- Holds a sample thimble, 36 mm outside, 94 mm long, in 80 to 130 ml of condensed solvent.
- Datum: axis and rim of the flask below, an NS 29/32 socket.
- Above: NS 45/40 condenser cone in a 0.1 mm sleeve, wide end at 268 mm.
- Vapour tube, 14 mm: ends 17 mm behind the axis at 25 mm, and 24 mm behind at 190.
- Siphon, 6 mm, crest at 156 mm: ends 22 mm from the axis at 75 mm, and 17 mm at 48, splayed 16.2° left and right of straight back. A 6 mm return tube meets it inside, 10 mm from the axis.
- Drain tap's tube, 7 mm: ends 37 mm in front at 71 mm, falling 14° outward.
- A holder's 48 mm hole surrounds it at 175 mm.
- Loads: 50 N downward; 36 N hung from the vapour tube, 39 mm behind the axis.
- Boiling hexane, acetone, ethanol.
- 1,800 a year.

Everything here touches hot solvent, so the body is borosilicate 3.3, worked on a glass lathe. It is annealed after its tubes are fused on, and then both tapers are ground.

The chamber is 44 mm outside with 2 mm walls. Its 40 mm bore leaves 2 mm round the thimble, and the holder's hole leaves 2 mm outside. With the floor at 72.5 mm, the crest lies 83.5 mm above it: 12.57 cm² x 8.35 cm = 105 ml, less the thimble and its sample.

The closed floor parts the chamber from the 26 mm stem, so vapour must take the side tube. Below the ground cone a tip runs on for 13 mm, and liquid drops off clear of the joint.

Short stubs let each tube be sealed end to end. The siphon's lower stub goes through the stem's wall to reach the return tube. The drain leaves about 1 mm above the floor and falls outward, so nearly all the solvent runs out by itself.

Hung up, the lower vapour stub is bent where it leaves the stem: 36 x 26 / 167 = 5.6 MPa. That is close to the 7 MPa usual for this glass, and needs a test.

The part in FreeCAD (millimetres):

```python
"""Extractor."""

import FreeCAD as App
import Part
from FreeCAD import Vector
from math import acos, atan2, cos, degrees, radians, sin, tan

NS29, NS45 = (14.6, 13, 32), (22.5, 20.5, 40)  # NS 29/32, NS 45/40
GLASS_WALL, STEM_R, CHAMBER_R, CHAMBER_FLOOR, EXTRACTOR_TOP, DRIP_TIP = 2, 13, 22, 72.5, 266, 45
BYPASS_D = 14
BYPASS_WALL = 1.5
BYPASS_Z = (25, 190)
BYPASS_STUB = (17, 24)
TUBE_D = 6
TUBE_R = 9
SIPHON_WALL = 1.5
SIPHON_Y = 31
SIPHON_IN = CHAMBER_FLOOR + 2.5
SIPHON_OUT = 48
SIPHON_STUB = (22, 17)
SIPHON_SPLAY = degrees(atan2(TUBE_R, SIPHON_Y))
TAP_LEAN = 14
TAP_STUB = 11
TAP_FEED = 36
TAP = App.Placement(Vector(0, -47.5, 68), App.Rotation(Vector(1, 0, 0), TAP_LEAN))  # middle of the drain tap, and its lean
SPOUT_D = 7
SPOUT_WALL = 1.5


def rounded(points):
    """Turns each corner (u, v, radius) into a line and an arc (u, v, u on the way, v on the way)."""
    out = []
    for i, p in enumerate(points):
        if len(p) != 3:
            out.append(p)
            continue
        at = Vector(p[0], p[1], 0)
        a, b = ((Vector(q[0], q[1], 0) - at).normalize() for q in (points[i - 1], points[(i + 1) % len(points)]))
        half = acos(a.dot(b)) / 2
        start = at + a * (p[2] / tan(half))
        end = at + b * (p[2] / tan(half))
        mid = at + (a + b).normalize() * (p[2] / sin(half) - p[2])
        out += [(start.x, start.y), (end.x, end.y, mid.x, mid.y)]
    return out


def outline(points):
    """The face inside a closed row of points, corners and arcs."""
    points = rounded(points)
    edges = []
    for a, b in zip(points, points[1:] + points[:1]):
        start, end = Vector(a[0], 0, a[1]), Vector(b[0], 0, b[1])
        if len(b) == 4:
            edges.append(Part.Arc(start, Vector(b[2], 0, b[3]), end).toShape())
        else:
            edges.append(Part.LineSegment(start, end).toShape())
    return Part.Face(Part.Wire(edges))


def turned(profile):
    """Revolves a profile of (r, z), closed along the axis."""
    face = outline([(0, profile[0][1]), *profile, (0, profile[-1][1])])
    return face.revolve(Vector(0, 0, 0), Vector(0, 0, 1), 360)


def socket(joint, top):
    """Outside of a socket with its beaded lip."""
    wide, small, length = joint
    return [(small + GLASS_WALL, top - length), (wide + GLASS_WALL + 0.3, top - 5), (wide + 3.6, top - 3.5, 1.5), (wide + 3.6, top, 1.5)]


def taper(joint, top):
    """A ground face, from its small end up."""
    return [(joint[1], top - joint[2]), (joint[0], top)]


def side_tube(at, along, d, wall, start, end, inside=False):
    base = at + along * start
    outer = Part.makeCylinder(d / 2, end - start, base, along)
    inner = Part.makeCylinder(d / 2 - wall, end - start, base, along)
    return outer, inner, inside


def splayed(side, r=1, z=0):
    """A point in the upright plane of the siphon's rising (-1) or falling (1) leg."""
    return Vector(side * r * sin(radians(SIPHON_SPLAY)), r * cos(radians(SIPHON_SPLAY)), z)


def extractor_glass():
    w, floor, tip = GLASS_WALL, CHAMBER_FLOOR, NS29[1] - 2
    outer = [(tip, -DRIP_TIP), (tip, -NS29[2] - 3, 3), *taper(NS29, 0), (STEM_R, 4, 4), (STEM_R, floor - 4.5, 3), (CHAMBER_R, floor + 2.5, 12),
             (CHAMBER_R, EXTRACTOR_TOP - NS45[2] - 4), *socket(NS45, EXTRACTOR_TOP)]
    stem = [(tip - 1.6, -DRIP_TIP), (tip - 1.6, -NS29[2] - 2, 4), (STEM_R - w, -NS29[2] + 2, 4), (NS29[0] - w - 0.3, -2, 4), (STEM_R - w, 3, 4), (STEM_R - w, floor - w, 3)]
    chamber = [(15.5, floor, 2), (CHAMBER_R - w, floor + 3.5, 10), (CHAMBER_R - w, EXTRACTOR_TOP - NS45[2] - 4), *taper(NS45, EXTRACTOR_TOP)]
    arms = [side_tube(Vector(0, 0, BYPASS_Z[0]), Vector(0, 1, 0), BYPASS_D, BYPASS_WALL, 6, BYPASS_STUB[0]),
            side_tube(Vector(0, 0, BYPASS_Z[1]), Vector(0, 1, 0), BYPASS_D, BYPASS_WALL, 16, BYPASS_STUB[1]),
            side_tube(Vector(0, 0, SIPHON_IN), splayed(-1), TUBE_D, SIPHON_WALL, 14, SIPHON_STUB[0]),
            side_tube(Vector(0, 0, SIPHON_OUT), splayed(1), TUBE_D, SIPHON_WALL, TUBE_R + 1, SIPHON_STUB[1], inside=True),
            side_tube(TAP.Base, TAP.Rotation.multVec(Vector(0, -1, 0)), SPOUT_D, SPOUT_WALL, -TAP_FEED, -TAP_STUB)]
    return outer, [stem, chamber], arms


def glassware(outer, rooms, arms):
    """A round body with side tubes sealed to it."""
    part = turned(outer)
    for tube, bore, inside in arms:
        part = part.fuse(tube).removeSplitter()
    for room in rooms:
        part = part.cut(turned(room))
    for tube, bore, inside in arms:
        if inside:
            part = part.fuse(tube).removeSplitter()
        part = part.cut(bore)
    return part.removeSplitter()


result = glassware(*extractor_glass())
Part.show(result)
```
